Fingers must be kept out of the linkage beside a powered ankle trainer's foot, with no gap over 4 mm at any ankle angle. Taking the ankle axis as datum (x to the toes, z up, y outward from the boot's middle), the foot's steel cheek has its face at y 63 and tapped M3 holes at x/z -62/-82, 42.5/-47 and 92/-73; below z -93 a plastic cover's wall at y 58 takes over. A lever with a 20 mm wide end swings 82 mm from the axis, from x/z -53/-63 to 21/-79, and a link joins it to a pin that slides along z -100 from x 48 to 126. Pin tips reach y 77 and sway 2.6 mm; the lever's round hub, 37.5 mm in radius with its face at y 69, turns in the guard's edge, and a fixed stand begins at y 87. 3,000 a year, wiped with disinfectant.

The linkage sweeps an odd, curved area, and at 3,000 a year a moulded shell covers it in one piece. I choose ABS with a 2.5 mm wall. The outline follows the swept area instead of boxing it in.

Depth is the tight dimension. The inner face lies at y 80, which leaves 2.9 mm beyond the pin tips for their 2.6 mm of sway. The outer face at y 82.5 stays 4.5 mm from the stand. The rim steps from the steel cheek down to the cover's wall, and round the lever's hub it keeps a gap of less than 2 mm, possible at every angle because the hub is round.

Three ears, 3 mm thick, take the screws. The walls have 1.5° of draft and the outer edge is rounded at 5 mm. Nothing is undercut, so two mould halves that part along the stepped rim are enough.

The part in FreeCAD (millimetres):

```python
"""Link guard. No gap round it is wider than 3 mm. Its wall leaves the lever room to sway under load."""

import math

import FreeCAD as App
import Part
from FreeCAD import Vector

PIVOT_Z = 165  # ankle axis above the floor
SHEET = 3.04
M3_CLEAR_D = 3.6  # in cut and moulded pieces
CRADLE_W = 126
SOLE = -93  # underside of the sole plate
TOE = 238
CHEEK_DISC_R = 37.5
PIVOT_FLANGE_T = 2.6
END_PLAY = 0.3
CHEEK_OUT = CRADLE_W / 2
ARM_IN = CHEEK_OUT + PIVOT_FLANGE_T + END_PLAY
ARM_OUT = ARM_IN + SHEET
COVER_W = 116
COVER_WALL = 2.5
GUARD_SIDE = [(-36, -7.5, 8), (-80, -63, 15), (-30, -98, 30), (9, -98, 20), (33, -115, 15), (146.5, -115, 15), (146.5, -82.5, 14), (104, -82.5, 40), (42, -66, 6), (30, -23, 8)]
GUARD_OUT, GUARD_EDGE_R, GUARD_GAP, GUARD_DRAFT = 82.5, 5, 1.5, 1.5  # the gap is to the calf arm's hub
GUARD_SCREWS, EAR_R, EAR_T = [(-62, -82), (42.5, -47), (92, -73)], 5, 3
Y = Vector(0, 1, 0)


def outline(corners, y, inset=0.0):
    """A wire at y through corners (x, z, radius), counterclockwise in x and z, moved inward by inset."""
    points = [Vector(x, y, z) for x, z, r in corners]
    arcs = []
    for i, (x, z, r) in enumerate(corners):
        p = points[i]
        back = (points[i - 1] - p).normalize()
        ahead = (points[(i + 1) % len(points)] - p).normalize()
        half = back.getAngle(ahead) / 2
        reach = r / math.tan(half)
        # inward normals of the sides before and after the corner
        n_back, n_ahead = Y.cross(back), ahead.cross(Y)
        start = p + back * reach + n_back * inset
        middle = p + (back + ahead).normalize() * (r / math.sin(half) - r) + (n_back + n_ahead).normalize() * inset
        end = p + ahead * reach + n_ahead * inset
        arcs.append((start, middle, end))
    edges = []
    for i, (start, middle, end) in enumerate(arcs):
        edges.append(Part.Arc(start, middle, end).toShape())
        edges.append(Part.LineSegment(end, arcs[(i + 1) % len(arcs)][0]).toShape())
    return Part.Wire(edges)


def guard_body(inset=0.0):
    """The guard's outside, or with an inset the room within; both run on past the rim."""
    base, top = COVER_W / 2, GUARD_OUT - inset
    draw_in = (top - base) * math.tan(math.radians(GUARD_DRAFT))
    body = Part.makeLoft([outline(GUARD_SIDE, base, inset), outline(GUARD_SIDE, top, inset + draw_in)], True, True)
    edges = [e for e in body.Edges if e.CenterOfMass.y > top - 0.01]
    return body.makeFillet(GUARD_EDGE_R - inset, edges)


def guard_land():
    """What the guard's rim follows: the far cheek, its bend, the cover's wall, and the calf arm's hub."""
    wall, hub_r, hub_y = COVER_W / 2 + 0.3, CHEEK_DISC_R + GUARD_GAP, ARM_OUT + GUARD_GAP
    section = [(0, PIVOT_Z), (0, -PIVOT_Z), (wall, -PIVOT_Z), (wall, SOLE - 0.5), (CHEEK_OUT, SOLE + 2.5), (CHEEK_OUT, PIVOT_Z), (0, PIVOT_Z)]
    profile = Part.Face(Part.makePolygon([Vector(-TOE, y, z) for y, z in section]))
    land = profile.extrude(Vector(2 * TOE, 0, 0))
    hub = Part.makeCone(hub_r + 0.5, hub_r, hub_y - CHEEK_OUT, Vector(0, CHEEK_OUT, 0), Y)
    return land.fuse(hub).removeSplitter()


def guard_outside():
    """The body with its ears, each of which runs in toward the wall."""
    rim = outline(GUARD_SIDE, CHEEK_OUT)
    ears = []
    for x, z in GUARD_SCREWS:
        ear = Vector(x, CHEEK_OUT, z)
        inward = (rim.distToShape(Part.Vertex(ear))[1][0][0] - ear).normalize()
        far = ear + inward * (2 * EAR_R)
        side = inward.cross(Y) * EAR_R
        slot = Part.Wire([
            Part.Arc(ear + side, ear - inward * EAR_R, ear - side).toShape(),
            Part.LineSegment(ear - side, far - side).toShape(),
            Part.Arc(far - side, far + inward * EAR_R, far + side).toShape(),
            Part.LineSegment(far + side, ear + side).toShape(),
        ])
        ears.append(Part.Face(slot).extrude(Y * EAR_T))
    return guard_body().multiFuse(ears).removeSplitter()


def guard_room():
    """All that the mould's core keeps free: the hollow and the screw holes."""
    holes = [Part.makeCylinder(M3_CLEAR_D / 2, EAR_T, Vector(x, CHEEK_OUT, z), Y) for x, z in GUARD_SCREWS]
    return guard_body(COVER_WALL).multiFuse(holes)


result = guard_outside().cut(guard_room()).cut(guard_land()).removeSplitter()
Part.show(result)
```
